We need 360 a year of a short beam that joins the lengthwise members of a cart frame, six to a cart, three on each side. It fits between two flat vertical faces 546 mm apart and is welded to both. The deck lies on top of it, and the plate that carries a drive wheel is welded underneath, 160 mm below the deck.

The hardest-worked ones sit in pairs over a wheel. Each takes 17.5 kN upward, 415 mm from the inner face. Treat the inner end as fixed and the outer end as free, and add half for crane impact. A cable conduit of 22 mm outside diameter runs through at right angles, 41 mm from the outer face and about mid-height. One part should serve left and right, facing either way.

Deck and wheel plate both want a flat flange to weld to, 160 mm apart, so a channel of that depth does the job as bought. I use cold-formed 160 x 65 x 8 in S235, sawn square to 546 mm.

At the fixed end the bending is 17.5 kN x 0.415 m = 7.3 kN m. The channel's corners are rounded, 10 mm inside, which leaves a section modulus of 92,600 mm³. That gives 78 MPa, and 118 MPa under impact, half the yield strength.

The conduit's hole is 25 mm, which lets the tube slide through beams that are slightly out of line after welding. It sits exactly at mid-height. There it costs almost no bending strength, and the beam can be turned over for the other side of the cart without a second version.

The part in build123d (millimetres):

```python
"""Cross beam, drawn lying on its back.

Its length runs along X from the middle, with the outer end at +X. Its height runs along Y,
and the back of its web lies on Z = 0.
"""

from build123d import *

DECK_W = 2000
OVERHANG = 10
SKIRT_T = 4
BODY_X = DECK_W / 2 - OVERHANG
IN_X = BODY_X - SKIRT_T
BEAM_H, BEAM_B, BEAM_T = 160, 65, 8  # cold-formed channel to EN 10162, with parallel flanges; drawn without its corner radii
OUTER_X, INNER_X = IN_X - BEAM_B, 375
CROSS_L, CROSS_X = OUTER_X - INNER_X, (OUTER_X + INNER_X) / 2
CONDUIT_HOLE = 25
CONDUIT_X = 880
TRAY_BOLT_X = 340
length = CROSS_L
size = (BEAM_H, BEAM_B, BEAM_T)
web_holes = [(CONDUIT_X - CROSS_X, 0, CONDUIT_HOLE)]
flange_taps = ()

h, b, t = size
with BuildPart() as channel:
    with BuildSketch(Plane.YZ):
        Rectangle(h, b, align=(Align.CENTER, Align.MIN))
        with Locations((0, t)):
            Rectangle(h - 2 * t, b, align=(Align.CENTER, Align.MIN), mode=Mode.SUBTRACT)
    extrude(amount=length / 2, both=True)
    for x, y, d in web_holes:
        with Locations((x, y, t)):
            Hole(d / 2, t)
    for x in flange_taps:
        with Locations(Plane((x, -h / 2, INNER_X - TRAY_BOLT_X), z_dir=(0, -1, 0))):
            Hole(8 / 2, t)

result = channel.part
```
